A swept drone wing has a carbon beam that changes direction inside the foam. This part joins the two tubes at the corner.

Distances are from the point where the tube axes meet:
- the angle between the axes is 26°;
- inner tube: bore 16.1 mm, ending 12 mm before the corner. A spar inside it ends 54 mm before the corner and must not be touched;
- outer tube: 11.9 mm outside, starting 13 mm past the corner;
- load: 55 N upward on the outer tube, 270 mm from the corner, in a 4 g pull-up.

The joint is permanent and sits in contact with carbon, in damp air. The part should fit left and right wings. 600 are needed a year.

One tube has to be gripped from inside and the other from outside, so a bent tube does both jobs. I use 16 x 2.5 mm aluminium: its outside fits the inner tube's bore, and its end is reamed to 12 mm for the outer tube.

The bend radius is 48 mm, three diameters, made soft over a mandrel before ageing. The bend ends 11 mm from the corner, so the socket's shoulder at 13 mm stays in the straight. Each leg ends 48 mm from the corner. That gives 35 mm of glued socket on one side, 36 mm in the sleeve on the other, and 6 mm of air before the spar.

At the shoulder the moment is 55 N × 257 mm = 14 N m. Over 275 mm³ that is 51 MPa, far below yield. Anodising alone won't keep the aluminium from corroding against the carbon, since pushing the tubes together can scratch it. The glue must also cover both joints all round, and the outer tube's cut end at the shoulder.

CAD program (CadQuery, mm):

```python
"""Spar knee. One leg is bonded into the spar's sleeve. The other is reamed after bending, and the stiffener is bonded into it up to the shoulder."""

import math
import cadquery as cq

KNEE_SWEEP = 26
KNEE_R = 48
KNEE_BORE = 11
KNEE_END = 48
STIFFENER_START = 13
STIFFENER_D = 12
SPAR_D = 16
BREAK = 0.5  # lead-in chamfers
sin, cos, tan = (lambda a, f=f: f(math.radians(a)) for f in (math.sin, math.cos, math.tan))


def bent_line(end, radius, angle):
    """A centre line that comes along x to a corner at the origin, and turns there by the angle."""
    tangent = radius * tan(abs(angle) / 2)
    return (
        cq.Workplane("XY")
        .moveTo(-end, 0)
        .lineTo(-tangent, 0)
        .tangentArcPoint((tangent * cos(angle), tangent * sin(angle)), relative=False)
        .lineTo(end * cos(angle), end * sin(angle))
    )


def bent_tube(outside, bore, end, radius, angle):
    return (
        cq.Workplane("YZ", origin=(-end, 0, 0))
        .circle(outside / 2)
        .circle(bore / 2)
        .sweep(bent_line(end, radius, angle))
    )


def knee_mouth():
    along = cq.Vector(cos(KNEE_SWEEP), sin(KNEE_SWEEP), 0)
    return cq.Plane(origin=along * KNEE_END, xDir=(0, 0, 1), normal=along)


knee = (
    bent_tube(SPAR_D, KNEE_BORE, KNEE_END, KNEE_R, KNEE_SWEEP)
    .faces("%PLANE")
    .edges(cq.selectors.LengthNthSelector(-1))
    .chamfer(BREAK)
    .copyWorkplane(cq.Workplane(knee_mouth()))
    .cskHole(STIFFENER_D, STIFFENER_D + 2 * BREAK, 90, depth=KNEE_END - STIFFENER_START)
)

result = knee
```
